Joining a drone's leg to its landing skid, this part takes 306 N in a hard landing, on a leg that leans 15° from upright. The leg is a 25 mm tube with a 1 mm wall, square to the skid, and its end stands 13 mm from the skid's axis; the skid is an 18 mm tube that passes through and has a 2.3 mm pilot hole for a tapping screw in its side, level with the leg's axis. A foam sleeve on the skid begins 16 mm from the leg's axis, and both tubes must come out again for repair. It lives in mud and spray; 1,600 a year.

Two crossing sockets with a pinch would take several set-ups to machine. At 1,600 a year they are moulded in one piece, in glass-filled nylon, which takes knocks and does not corrode.

The skid runs through a ring 28 mm long, 14 mm to each side, which clears the foam. A 3.4 mm hole in its side passes the tapping screw. The leg stands 35 mm deep in a socket with 2.9 mm walls, and its end rests on a ledge: 306 N on 75 mm² of tube end is 4 MPa.

A 2 mm slit runs up from just above the ledge, and an M3 screw through two ears closes it on the leg, so the tube can be released. Under the ledge a tapered throat opens into the skid's bore, which avoids a thick lump that would sink as it cools.

The model, in build123d:

```python
"""Leg tee. Origin on the skid's axis; the leg stands in it along z, pinched by a screw through the ears."""

from build123d import *

CLEAR = {3: 3.4, 4: 4.5, 5: 5.5}
TUBE_GAP = 0.25
LEG_D = 25
SKID_D = 18
TEE_RING_D, TEE_RING_L, TEE_SOCKET_D, TEE_H, TEE_FLOOR, TEE_SLIT, TEE_SLIT_Z, TEE_EAR = 25, 28, 31, 48, 13, 2, 18, (20, 42, 9, 11)  # ear: x, z, diameter, thickness
TEE_THROAT = (22, 4)  # diameter, floor
UP = (0, 0, 1)
OUT = (1, 0, 0)
LEFT = (0, 1, 0)


def turned(profile, axis=Axis.Z, mode=Mode.ADD):
    """Revolves (diameter, station) points about the Z or the X axis."""
    with BuildSketch(Plane.XZ) as section:
        Polygon(*[(d / 2, s) if axis == Axis.Z else (s, d / 2) for d, s in profile], align=None)
    revolve(section.sketch, axis, mode=mode)


def round_bar(d, at, way, length, mode=Mode.ADD):
    add(Solid.make_cylinder(d / 2, length, Plane(origin=at, z_dir=way)), mode=mode)


def bore(d, at, way, depth):
    round_bar(d, at, way, depth, Mode.SUBTRACT)


def block(xs, ys, zs, mode=Mode.ADD):
    add(Solid.make_box(xs[1] - xs[0], ys[1] - ys[0], zs[1] - zs[0], Plane(origin=(xs[0], ys[0], zs[0]))), mode=mode)


def tee_leg_core():
    """The leg's bore, the throat under it and the slit beside it."""
    with BuildPart() as core:
        round_bar(LEG_D + TUBE_GAP, (0, 0, TEE_FLOOR), UP, TEE_H)
        turned([(0, TEE_THROAT[1]), (TEE_THROAT[0] - 2, TEE_THROAT[1]), (TEE_THROAT[0], TEE_FLOOR), (0, TEE_FLOOR)])
        block((0, 2 * TEE_EAR[0]), (-TEE_SLIT / 2, TEE_SLIT / 2), (TEE_SLIT_Z, TEE_FLOOR + TEE_H))
    return core.part


ear_x, ear_z, ear_d, ear_t = TEE_EAR
with BuildPart() as tee:
    round_bar(TEE_RING_D, (-TEE_RING_L / 2, 0, 0), OUT, TEE_RING_L)
    turned([(0, 0), (TEE_RING_D - 3, 0), (TEE_SOCKET_D, TEE_FLOOR), (TEE_SOCKET_D, TEE_H), (0, TEE_H)])
    with BuildSketch(Plane.XZ):
        SlotCenterPoint((ear_x - 4, ear_z), (ear_x, ear_z), ear_d)
    extrude(amount=ear_t / 2, both=True, taper=1.5)
    bore(SKID_D + TUBE_GAP, (-TEE_RING_L, 0, 0), OUT, 2 * TEE_RING_L)
    add(tee_leg_core(), mode=Mode.SUBTRACT)
    bore(CLEAR[3], (ear_x, -ear_t, ear_z), LEFT, 2 * ear_t)
    bore(CLEAR[3], (0, 0, 0), LEFT, TEE_RING_D)  # for the screw into the skid

result = tee.part
```
